The video antenna of a quadcopter stands at the tail, where crashes and branches catch it. Its mount should give way and spring back. Distances are aft of the aircraft's centre.

- Two posts, 5 mm across and 22 mm apart, stand at 79 mm. Each has a collar 7 mm across, and the roof plate lies 10 mm above the collars. The plate ends at 83 mm and is notched between the posts, so that leads and antenna can rise.
- Two battery leads, together 8.5 mm wide, rise between the posts.
- The antenna weighs 10 g, is about 160 mm long and leans 30 degrees aft, clear of the battery.
- Its socket has a 6.35 mm thread, 10.5 mm long, above a hexagon 8 mm across flats and 3 mm thick. A 2 mm nut holds it from above.
- The socket must not turn when the antenna is screwed on.
- No screws are available for fixing the mount.
- 5,000 a year.

Something that must yield and recover wants an elastomer, and 5,000 a year pays for a small mould, so this is injection-moulded TPU.

Two sleeves, 8 mm outside with 4.75 mm bores, stretch over the posts. At 10 mm high they fill the space between collars and roof, which fixes the mount without screws. The leads pass through the 14 mm between the sleeves.

Two cheeks, 4 mm thick, run aft to 93.5 mm and carry a shelf between them, tilted 30 degrees. The shelf is 2.5 mm thick round a 6.5 mm hole, so 8 mm of the socket's thread stands above it for nut and antenna. Under it, a hexagonal pocket 3 mm deep keeps the socket from turning.

The mould opens upwards. The outer walls taper by 1 degree, and the shelf's front face leans 4 degrees, because the two halves shut against each other there, across the pocket. The pocket leans with the shelf, so its rear wall hooks 1.5 mm over the mould's core; the TPU has to stretch over it as the part is pulled off.

The part in CadQuery (millimetres):

```python
"""Antenna mount. Two sleeves on the rear standoffs, and a slanted shelf for the antenna socket between their cheeks."""

from math import cos, radians, sin
import cadquery as cq

SIDES = (1, -1)
STANDOFF_D = 5
STANDOFF_X = 11
STANDOFF_REAR_Y = 79
REAR_STANDOFFS = [(s * STANDOFF_X, STANDOFF_REAR_Y) for s in SIDES]
LEAD_IN = 0.3
MOUNT_H, SLEEVE_D, CHEEK_IN, CHEEK_T, MOUNT_END_Y, CHEEK_NOTCH = 10, 8, 8, 4, 93.5, (87, 2)
SLEEVE_BORE = STANDOFF_D - 0.25  # stretched over the standoffs
SHELF_Y, SHELF_DROP, SHELF_T, SHELF_FROM, SHELF_TO, SMA_LEAN = 86, 2.7, 2.5, 81.2, 92.8, 30
SHELF_DRAFT = 4  # the front face of the shelf leans, since the mould shuts on it across the pocket
SMA_HEX_T = 3  # the socket's hexagon lies in a pocket under the shelf, which keeps it from turning
SMA_HOLE = 6.5
SMA_AF = 8
SHELF = cq.Plane((0, SHELF_Y, MOUNT_H - SHELF_DROP), (1, 0, 0), (0, sin(radians(SMA_LEAN)), cos(radians(SMA_LEAN))))
SHELF_FRONT = cq.Plane((0, SHELF_FROM, MOUNT_H), (1, 0, 0), (0, -cos(radians(SHELF_DRAFT)), sin(radians(SHELF_DRAFT))))

shelf = (
    cq.Workplane(SHELF)
    .rect(2 * CHEEK_IN + CHEEK_T, 2 * MOUNT_H)
    .extrude(-SHELF_T - SMA_HEX_T)
    .intersect(
        cq.Workplane("XY")
        .moveTo(0, SHELF_TO - MOUNT_H)
        .rect(4 * CHEEK_IN, 2 * MOUNT_H)
        .extrude(MOUNT_H, taper=1)
    )
    .intersect(cq.Workplane(SHELF_FRONT).rect(10 * MOUNT_H, 10 * MOUNT_H).extrude(-5 * MOUNT_H))
)

outline = (
    cq.Sketch()
    .push([(CHEEK_IN + CHEEK_T / 2, (STANDOFF_REAR_Y + MOUNT_END_Y) / 2)])
    .rect(CHEEK_T, MOUNT_END_Y - STANDOFF_REAR_Y)
    .reset()
    .vertices()
    .fillet(0.8)
    .reset()
    .push([(STANDOFF_X, STANDOFF_REAR_Y)])
    .circle(SLEEVE_D / 2)
    .reset()
    .clean()
)
cheek = cq.Workplane("XY").placeSketch(outline).extrude(MOUNT_H, taper=1)
mount = cheek.union(cheek.mirror("YZ")).union(shelf)

bores = cq.Workplane("XY").pushPoints(REAR_STANDOFFS).circle(SLEEVE_BORE / 2).extrude(MOUNT_H)
lead_in = cq.Solid.makeCone(STANDOFF_D / 2 + LEAD_IN, SLEEVE_BORE / 2, 2 * LEAD_IN)
lead_ins = cq.Workplane("XY").pushPoints(REAR_STANDOFFS).eachpoint(lambda loc: lead_in.moved(loc))
notch = cq.Solid.makeCone(CHEEK_NOTCH[1] / 2 - 0.2, CHEEK_NOTCH[1] / 2, MOUNT_H)
notches = (
    cq.Workplane("XY")
    .pushPoints([(s * (CHEEK_IN + CHEEK_T), CHEEK_NOTCH[0]) for s in SIDES])
    .eachpoint(lambda loc: notch.moved(loc))
)
mount = mount.cut(bores).cut(lead_ins).cut(notches)

socket_hole = cq.Workplane(SHELF).circle(SMA_HOLE / 2).extrude(-SHELF_T - 1)
socket_pocket = (
    cq.Workplane(cq.Plane(SHELF.origin, SHELF.yDir, SHELF.zDir))
    .workplane(offset=-SHELF_T)
    .polygon(6, SMA_AF / cos(radians(30)))
    .extrude(-SMA_HEX_T - 1)
)

result = mount.cut(socket_hole).cut(socket_pocket)
```
